An ultrasonic sensor looks out through the front corner of a robot's cover and needs a guard against fingers and knocks that still lets sound through. Zero is the floor under the robot's middle, x to the right, y forward.

The cover is 3 thick. Its window is an oval of 54 x 22 at the skin, centred at x 162, z 261, and widens inward by 0.6 degrees a side. The skin curves away across it, from y 255 at x 135 to y 235 at x 189 (R2000, then R75 from x 144). The sensor has a flat oval face of 54 x 22 at y 224. Sender and receiver, each 18 across and 28 apart, stand 11 forward of it. Sound mustn't pass from one to the other inside. The left corner has the mirrored window. That makes 6,000 guards a year for 3,000 robots.

Sound needs open area and fingers need a small mesh. A honeycomb gives both: holes 2.8 across flats with webs of 1 leave (2.8/3.8)² = 54% open.

The guard is an oval cup. Its face is 1.5 thick and follows the curved skin, so it ends flush. Its rim reaches back to y 224, where the sensor's face is glued on. A wall between the two halves gives sender and receiver a chamber each.

The cup has 0.2 of play in the window. Behind the cover's inner face it reaches 1.2 past the window all round; this shoulder takes the glue and stops the guard from being pushed or pulled out forward.

I mould it in ABS with all holes along y, so a plain two-part tool does it despite the slanted face. The shape is the same above and below its middle. Turned over, the same piece fits the left corner, and one tool makes all of them.

CAD program (build123d, mm):

```python
"""Corner grille, as it sits in the right corner. x and y are the robot's; z 0 is the grille's middle, 261 above the floor."""

import functools
import math
from build123d import *

HALF_W, HALF_L = 225, 260
SIDE_R, END_R, CORNER_R = 1500, 2000, 75
WALL = 3  # of all covers
DRAFT = 0.6  # degrees
SONAR_SIZE = (54, 22)
CORNER_SONAR_X = 162
GRILLE_T = 1.5
CORNER_GRILLE_BACK_Y = 224
GRILLE_PLAY, GRILLE_SHOULDER, GRILLE_DIVIDER = 0.2, 1.2, 1.5
MESH_HOLE, MESH_WEB = 2.8, 1
CUT, KEEP = Mode.SUBTRACT, Mode.INTERSECT


def at_y(y):
    """Sketch plane with (x, z); it extrudes toward -y."""
    return Plane.XZ.offset(-y)


def at_z(z):
    return Plane.XY.offset(z)


def pads(plane, centres, width, height, radius=0):
    """Rectangles; a radius of half the height makes them ovals."""
    with BuildSketch(plane) as sketch:
        with Locations(*centres):
            if radius >= height / 2:
                SlotOverall(width, height)
            elif radius:
                RectangleRounded(width, height, radius)
            else:
                Rectangle(width, height)
    return sketch.sketch


def plan(inset, z):
    """The body's outline, moved inward by inset."""
    side, end = Vector(HALF_W - SIDE_R, 0), Vector(0, HALF_L - END_R)
    a, b, apart = SIDE_R - CORNER_R, END_R - CORNER_R, (end - side).length
    turn = math.degrees(math.acos((a * a + apart * apart - b * b) / (2 * a * apart)))
    corner = side + (end - side).normalized().rotate(Axis.Z, turn) * a
    p = side + (corner - side).normalized() * (SIDE_R - inset)
    q = end + (corner - end).normalized() * (END_R - inset)
    with BuildSketch(at_z(z)) as sketch:
        with BuildLine():
            for s in (1, -1):
                ThreePointArc((s * p.X, -s * p.Y), (s * (HALF_W - inset), 0), (s * p.X, s * p.Y))
                RadiusArc((s * p.X, s * p.Y), (s * q.X, s * q.Y), inset - CORNER_R)
                ThreePointArc((s * q.X, s * q.Y), (0, s * (HALF_L - inset)), (-s * q.X, s * q.Y))
                RadiusArc((-s * q.X, s * q.Y), (-s * p.X, s * p.Y), inset - CORNER_R)
        make_face()
    return sketch.sketch


@functools.cache
def column(inset, z0=-60, z1=1150):
    with BuildPart() as body:
        extrude(plan(inset, z0), z1 - z0)
    return body.part


def end_y(x, inset):
    """Where the crowned end lies at x."""
    return HALF_L - END_R + math.sqrt((END_R - inset) ** 2 - x * x)


def mirrored(half):
    """A line or outline from its half at +x."""
    return [(-x, y) for x, y in half[::-1]] + half


def sonar_field(x, z, grow=0, back=HALF_L - 45):
    """An oval that widens inward."""
    w, h = (v + 2 * grow for v in SONAR_SIZE)
    with BuildPart() as field:
        extrude(pads(at_y(HALF_L + 1), [(x, z)], w, h, h / 2), HALF_L + 1 - back, taper=-DRAFT)
    return field.part


def grille_room(x, back):
    with BuildPart() as room:
        add(sonar_field(x, 0, -GRILLE_T, back))
        add(column(GRILLE_T), mode=KEEP)
        extrude(pads(at_y(end_y(x, 0)), [(x, 0)], GRILLE_DIVIDER, 2 * SONAR_SIZE[1]), end_y(x, 0) - back, taper=DRAFT, mode=CUT)
    return room.part


x = CORNER_SONAR_X
back = CORNER_GRILLE_BACK_Y

straight, pitch = (SONAR_SIZE[0] - SONAR_SIZE[1]) / 2, MESH_HOLE + MESH_WEB
reach = (SONAR_SIZE[1] - pitch) / 2 - GRILLE_T + 0.1
half = [((GRILLE_DIVIDER + pitch) / 2 + i * pitch * math.cos(math.radians(30)), (k + i % 2 / 2) * pitch) for i in range(7) for k in range(-2, 3)]
mesh = [(x + u, z) for u, z in mirrored(half) if math.hypot(max(abs(u) - straight, 0), z) < reach]
with BuildPart() as cup:
    add(sonar_field(x, 0, GRILLE_SHOULDER, back))
    add(column(WALL), mode=KEEP)
    add(sonar_field(x, 0, -GRILLE_PLAY, back))
    add(column(0), mode=KEEP)
    add(grille_room(x, back - 1), mode=CUT)
    with BuildSketch(at_y(HALF_L + 1)), Locations(*mesh):
        RegularPolygon(MESH_HOLE / 2, 6, major_radius=False)
    extrude(amount=HALF_L - back, mode=CUT)

result = cup.part
```
